In a robotic mower this part carries the blade motor and sets the cutting height; 2,000 a year. Heights are over the ground at the middle setting; the blade's axis is the datum.

The motor, 57 mm across, 70 long and 720 g, stands face down at z 75 on a metal shield. The shield's 49 mm boss, with a flat 23 mm from the axis, comes up from z 72. The part moves 20 mm up and down in a fixed acetal drum of 78.6 mm bore, whose top is at z 176 and whose six lugs stand at z 160.5, every 60° from 30° off the x axis. Below, it slides through a 71 × 3 mm O-ring at about z 103. A ball plunger in the drum, on the −x side at z 160.5, must hold nine settings, 45° apart and at both ends. A hand dial turns it by a yoke screwed on 47 mm either side of the axis. The motor's lead allows less than one turn. It gets warm and wet below.

Less than one turn for 40 mm asks for a steep thread: with 42 mm of lead, the full range takes 343°. Six starts take the drum's six lugs, but not all bear at once: at the middle setting two lugs stand at the thread's flats, and four carry the load.

Glass-filled PA6 stands the motor's warmth and slides well on acetal. The cup is injection moulded, 72 mm outside, with a wall from 3.5 mm at the foot to 2.2 at the top. Two jaws form the thread. Five starts have flats at the jaws' parting, where a flash line would rub. The sixth runs on unbroken for 356° and has nine notches, so the plunger's ball always has a track. But where it crosses the parting, its climbing flanks and the notch there would hook behind the jaws by up to about 1 mm, and two jaws alone couldn't release the cup. So the mould has two more slides, square to the jaws, to form these crossings. They are 25 mm wide: the flanks hook up to 12 mm either side of the parting, and the other starts end 12.6 mm from it. They reach from z 140 to 180, above the O-ring's run and below the ears. Their seams cross the track clear of its notches and are trimmed flush, since the ball and the lugs run over them.

The wall is straight where the O-ring runs and falls away by 0.1 mm above. A D-shaped hole in the floor keeps the shield's boss from turning, and a small groove seals the motor's face. The brim, 43 mm in radius at z 196, lands on the drum at the lowest setting; two ears carry the yoke.

The part in FreeCAD (millimetres):

```python
"""Cutter cup."""

import math
import FreeCAD as App
import Part
from FreeCAD import Vector

DRAFT = 1.0
PIN_DRAFT = 0.6  # bosses, ribs and bores
WALL = 3.0  # floor and brim
COVE = WALL / 2
SMALL_PILOT = 2.3
SMALL_BOSS = 6.0
FACE_RING, FACE_GROOVE = 1.5, (2.1, 1.15)  # cord of the small face seals; width and depth of their grooves
CUT_RANGE = 20.0
CUP_D = 72.0
CUP_FOOT = 72.0
CUP_BRIM = 196.0
MOTOR_RING = 52.0
CUP_RELIEF = 0.1  # above the O-ring's run the wall falls away by so much
THREAD_LEAD, THREAD_STARTS, THREAD_DEEP, THREAD_ROOT, THREAD_CREST, THREAD_FOOT = 42.0, 6, 3.0, 5.0, 1.8, 136.0
THREAD_PITCH = THREAD_LEAD / THREAD_STARTS
DETENT_Z = THREAD_FOOT + THREAD_LEAD / 4 + 2 * THREAD_PITCH
DRUM_FOOT = 106.0
SHIELD_BOSS, SHIELD_FLAT = 49.0, 23.0  # the motor sits on this boss, so that the shield sheds its heat in the blade's draught
YOKE_SCREW_R = 47.0
DIAL_STEP = 45.0
DETENT_TRACK = 356.0  # the ball runs on one start of the thread, which is unbroken over this angle
UP, DOWN = Vector(0, 0, 1), Vector(0, 0, -1)
SIDES = (-1, 1)  # left, right


def tan(degrees):
    return math.tan(math.radians(degrees))


def oblong(length, width, radius, x=0.0, y=0.0):
    return [(x + a * length / 2, y + b * width / 2, radius) for a, b in ((-1, -1), (1, -1), (1, 1), (-1, 1))]


def rounding(corner, come, go, radius):
    """Start, middle and end of the arc that rounds a corner between two directions."""
    half = come.getAngle(go) / 2
    run = radius * math.tan(half)
    middle = corner + (go - come).normalize() * (radius * (1 / math.cos(half) - 1))
    return corner - come * run, middle, corner + go * run


def outline(plan, inset=0.0, z=0.0, least=0.8):
    """Straights and arcs through the corners (x, y, radius) of a plan, set in by inset; no radius falls under least."""
    points = [Vector(x, y, z) for x, y, _ in plan]
    hand = math.copysign(1, sum(a.x * b.y - b.x * a.y for a, b in zip(points, points[1:] + points[:1])))
    arcs = []
    for k, corner in enumerate(points):
        come = (corner - points[k - 1]).normalize()
        go = (points[(k + 1) % len(points)] - corner).normalize()
        turn = math.atan2(come.cross(go).z, come.dot(go))
        corner = corner + UP.cross(come + go).normalize() * (hand * inset / math.cos(turn / 2))
        radius = max(plan[k][2] - inset * hand * math.copysign(1, turn), least)
        arcs.append(rounding(corner, come, go, radius))
    edges = []
    for arc, following in zip(arcs, arcs[1:] + arcs[:1]):
        edges.append(Part.Arc(*arc).toShape())
        if (following[0] - arc[2]).Length > 1e-6:
            edges.append(Part.makeLine(arc[2], following[0]))
    return Part.Wire(edges)


def drafted(plan, z0, z1, inset=0.0, draft=DRAFT, least=0.8):
    """A plan drawn from z0 to z1, narrowing on its way by the draft."""
    return Part.makeLoft([outline(plan, inset, z0, least), outline(plan, inset + abs(z1 - z0) * tan(draft), z1, least)], True, True)


def pin(at, way, d, length, draft=PIN_DRAFT):
    """A boss or core pin of diameter d at its root, narrowing by the draft."""
    if draft:
        return Part.makeCone(d / 2, d / 2 - length * tan(draft), length, at, way)
    return Part.makeCylinder(d / 2, length, at, way)


def pilot(at, way, d, depth):
    return pin(at, way, d + 0.4 * depth * tan(PIN_DRAFT), depth, 0.5 if depth > 8 else 0)


def block(x0, x1, y0, y1, z0, z1):
    return Part.makeBox(x1 - x0, y1 - y0, z1 - z0, Vector(x0, y0, z0))


def turned(*profile):
    """A body of revolution about z through the points (radius, z)."""
    points = [Vector(r, 0, z) for r, z in profile]
    return Part.Face(Part.makePolygon(points + points[:1])).revolve(Vector(0, 0, 0), UP, 360)


def face_groove(bore, z, way):
    """The groove of a small O-ring in the face at z; way is +1 if the material lies above."""
    middle, (width, deep) = (bore + FACE_RING) / 2, FACE_GROOVE
    return turned((middle - width / 2, z), (middle + width / 2, z), (middle + width / 2, z + way * deep), (middle - width / 2, z + way * deep))


def d_shaft(d, flat, z0, z1):
    """A shaft or bore with a flat toward +x."""
    return pin(Vector(0, 0, z0), UP, d, z1 - z0, 0).cut(block(flat, d, -d, d, z0 - 1, z1 + 1))


HEIGHT_TURN = CUT_RANGE / THREAD_LEAD * 360
SETTINGS = [*[k * DIAL_STEP for k in range(-3, 4)], -HEIGHT_TURN, HEIGHT_TURN]


def thread_rib(r0, r1, w0, w1, z, angle):
    """A length of right-handed thread over angle, with its middle on +x at height z: w0 wide at radius r0, w1 at r1."""
    sections = []
    steps = max(int(angle / 11), 2) + 1
    for k in range(steps):
        turn = angle * (k / (steps - 1) - 0.5)
        corners = [Vector(r0, 0, -w0 / 2), Vector(r1, 0, -w1 / 2), Vector(r1, 0, w1 / 2), Vector(r0, 0, w0 / 2)]
        section = Part.makePolygon(corners + corners[:1])
        section.Placement = App.Placement(Vector(0, 0, z + THREAD_LEAD * turn / 360), App.Rotation(UP, turn))
        sections.append(section)
    return Part.makeLoft(sections, True, False, False, 8)


YOKE_SCREWS = [(0, s * YOKE_SCREW_R) for s in SIDES]


def make_cutter_cup():
    origin = Vector(0, 0, 0)
    r, flank = CUP_D / 2, (THREAD_ROOT - THREAD_CREST) / THREAD_DEEP
    flats = drafted([(0, r - 2, 1), (45, r - 3, 1), (45, 3 - r, 1), (0, 2 - r, 1)], CUP_FOOT, CUP_BRIM, 0, 0)  # only the ball's track crosses the parting; two slides, 25 wide, form it there
    notch = drafted([(r + THREAD_DEEP - 0.9, 0, 1), (r + 6, 6.7, 1), (r + 6, -6.7, 1)], CUP_FOOT, CUP_BRIM, 0, 0)
    notches = [notch.rotated(origin, UP, turn) for turn in SETTINGS]
    tooth = (r - 0.5, r + THREAD_DEEP, THREAD_ROOT + 0.5 * flank, THREAD_CREST)
    half_turn = thread_rib(*tooth, THREAD_FOOT + THREAD_LEAD / 4, 172).common(flats)
    track, on_track = thread_rib(*tooth, DETENT_Z, DETENT_TRACK).cut(notches), [(-1, 0), (2, 180), (5, 0)]

    points = [Vector(x, 0, z) for x, z in (
        (0, CUP_FOOT), (r - 1, CUP_FOOT), (r, CUP_FOOT + 3), (r, DRUM_FOOT + CUT_RANGE), (r - CUP_RELIEF, CUP_BRIM), (r + 7, CUP_BRIM), (r + 7, CUP_BRIM + WALL),
        (r - 2.3, CUP_BRIM + WALL), (r - 3.5, CUP_FOOT + WALL), (0, CUP_FOOT + WALL))]
    under_brim, in_floor = [
        rounding(points[k], (points[k] - points[k - 1]).normalize(), (points[k + 1] - points[k]).normalize(), COVE) for k in (4, 8)]
    section = Part.Wire([
        *Part.makePolygon(points[:4] + [under_brim[0]]).Edges,
        Part.Arc(*under_brim).toShape(),
        *Part.makePolygon([under_brim[2]] + points[5:8] + [in_floor[0]]).Edges,
        Part.Arc(*in_floor).toShape(),
        *Part.makePolygon([in_floor[2], points[9], points[0]]).Edges,
    ])
    cup = Part.Face(section).revolve(origin, UP, 360)

    threads = [half_turn.rotated(origin, UP, turn).translated(Vector(0, 0, k * THREAD_PITCH))
               for k in range(-1, 6) for turn in (0, 180) if (k, turn) not in on_track]
    threads.append(track.rotated(origin, UP, 180))
    cup = cup.fuse(threads)
    cup = cup.cut([face_groove(MOTOR_RING, CUP_FOOT + WALL, -1), d_shaft(SHIELD_BOSS + 0.2, SHIELD_FLAT + 0.1, CUP_FOOT, CUP_FOOT + WALL)])

    # ears for the yoke, which hang outside the drum
    ears, pilots = [], []
    for x, y in YOKE_SCREWS:
        ears.append(drafted(oblong(10, 12, 4, x, y - math.copysign(2, y)), CUP_BRIM, CUP_BRIM + WALL))
        ears.append(pin(Vector(x, y, CUP_BRIM), DOWN, SMALL_BOSS + 0.4, 7))
        pilots.append(pilot(Vector(x, y, CUP_BRIM + WALL), DOWN, SMALL_PILOT, 8))
    return cup.fuse(ears).removeSplitter().cut(pilots)


result = make_cutter_cup()
Part.show(result)
```
